A plastic hood covers the 52 V bars and the power board of a spraying drone. It stands on a flat aluminium deck, and water and pesticide must not creep in below it.

From the middle of the hood's outline: its rim is 168 mm across and 154 fore and aft, with walls 2.5 thick. Stops under its four screws hold the rim 1.6 mm above the deck; the innermost edge of these stops is 88.3 mm from the centre line. On the left and right, a rubber cable seal 6 mm thick takes the place of the wall for much of its length, from 79.5 to 85.5 mm out, and a third rubber seal, just as thick, stands round a socket at the rear, from 72.5 to 78.5 mm behind the middle. They need a footing at the same height as the rim. So does the socket itself, which is 70 mm wide and passes out between the feet of its seal; its own foot stands on the deck, up to 69 mm behind the middle.

The hood comes off for repairs, while the seal stays on the deck.

One unbroken frame has to serve both the hood's rim and the feet of the three rubber seals, so the seals decide its width. I make the band 7.5 mm wide, from 79.5 to 87 mm out at the sides: the full 6 mm of each side seal stands on it, and so does the rim. At the rear the band runs from 70.5 to 78 mm behind the middle, 1.5 mm clear of the socket's foot, and closes the gap under the socket too. The rear seal has 5.5 of its 6 mm on the foam; the last 0.5 mm overhangs, outside the hood's wall, which ends at 77 mm. Outside, the frame is 174 x 156 mm, which keeps it 1.3 mm clear of the screws' stops. It therefore needs no holes, and no leak path runs past a screw.

Closed-cell EPDM foam 2.5 mm thick is squeezed to the 1.6 mm gap, by 36%, with little force on a thin plastic rim. It is die-cut from sheet in one piece, without a joint at the corners, and glued to the deck, so that it stays put when the hood comes off.

The model, in OpenSCAD:

```openscad
// Hood gasket.

$fn = 96;

eps = 0.01;

FOAM_T = 2.5;
DECK_FROM = 104;
HOOD_HALF = 84;
HOOD_BACK = 259;

HOOD_SEAL = [2 * HOOD_HALF + 6, HOOD_BACK - DECK_FROM + 1];
SEAL_R = 7;
SEAL_WIDTH = 7.5;
HOOD_MOUTH = [HOOD_SEAL[0] - 2 * SEAL_WIDTH, HOOD_SEAL[1] - 2 * SEAL_WIDTH];
MOUTH_R = 0.3;

// A centred rectangle with rounded corners.
module centred(size, r) {
    offset(r = r)
        square([size[0] - 2 * r, size[1] - 2 * r], center = true);
}

module foam_gasket() {
    difference() {
        linear_extrude(height = FOAM_T)
            centred(HOOD_SEAL, SEAL_R);
        translate([0, 0, -eps])
            linear_extrude(height = FOAM_T + 2 * eps)
                centred(HOOD_MOUTH, MOUTH_R);
    }
}

foam_gasket();
```
